Ninety-six plunger rods hang by their heads in a plate, and this part must hold every head down on its seat without play while the plate pushes the plungers into their barrels. The heads are 3.5 mm across, on an 8 x 12 grid at 9 mm centred on the part, and stand 0.4 mm above the plate. A rigid cover closes over them with a recess 107 x 70 mm, 2 mm deep, with 3.5 mm corner radii. Each rod pushes back with up to 3 N, and head heights vary a little. One goes into each of 150 instruments a year, in laboratory air.

A rigid plate would touch only the tallest heads, so the part has to give at each one separately. A 2 mm sheet of EPDM rubber fills the recess depth, and each head presses 0.4 mm into it, a fifth of its thickness.

With a rubber of about 4 MPa modulus, that is 0.2 x 4 x 9.6 mm² = 7.7 N per head, more than twice the 3 N that pushes back. The heads should therefore stay seated when the motion reverses.

The outline is 106 x 69 mm, 0.5 mm clear of the recess all round, so the sheet drops in without buckling. It still reaches at least 1.25 mm past the outer heads. The corners have a 3 mm radius to follow the recess. There are no holes to line up, so laser cutting from sheet needs one closed contour and no tool.

The part in build123d (millimetres):

```python
"""Plunger pad. Its centre, which is also the grid's, is at x = 0, y = -49; the heads press into the face z = 0."""

from build123d import *

ARRAY_Y = -49
PAD_HALF = (53, 34.5)
PAD_T = 2


def shape(*corners):
    """A flat outline through corners (x, y) or (x, y, radius)."""
    with BuildSketch() as sketch:
        Polygon(*[c[:2] for c in corners], align=None)
        for x, y, radius in (c for c in corners if len(c) > 2 and c[2]):
            fillet(sketch.vertices().sort_by_distance((x, y, 0))[0], radius)
    return sketch.sketch


def rect(x0, x1, y0, y1, radius=0):
    x0, x1 = sorted((x0, x1))
    return shape((x0, y0, radius), (x1, y0, radius), (x1, y1, radius), (x0, y1, radius))


def pad(sketch, low, high, plane=Plane.XY, mode=Mode.ADD):
    extrude(plane.offset(low) * sketch, amount=high - low, dir=plane.z_dir, mode=mode)


def pad_outline(room=0):
    x, y = (half + room for half in PAD_HALF)
    return rect(-x, x, ARRAY_Y - y, ARRAY_Y + y, 3 + room)


with BuildPart() as part:
    pad(pad_outline(), 0, PAD_T)

result = part.part
```
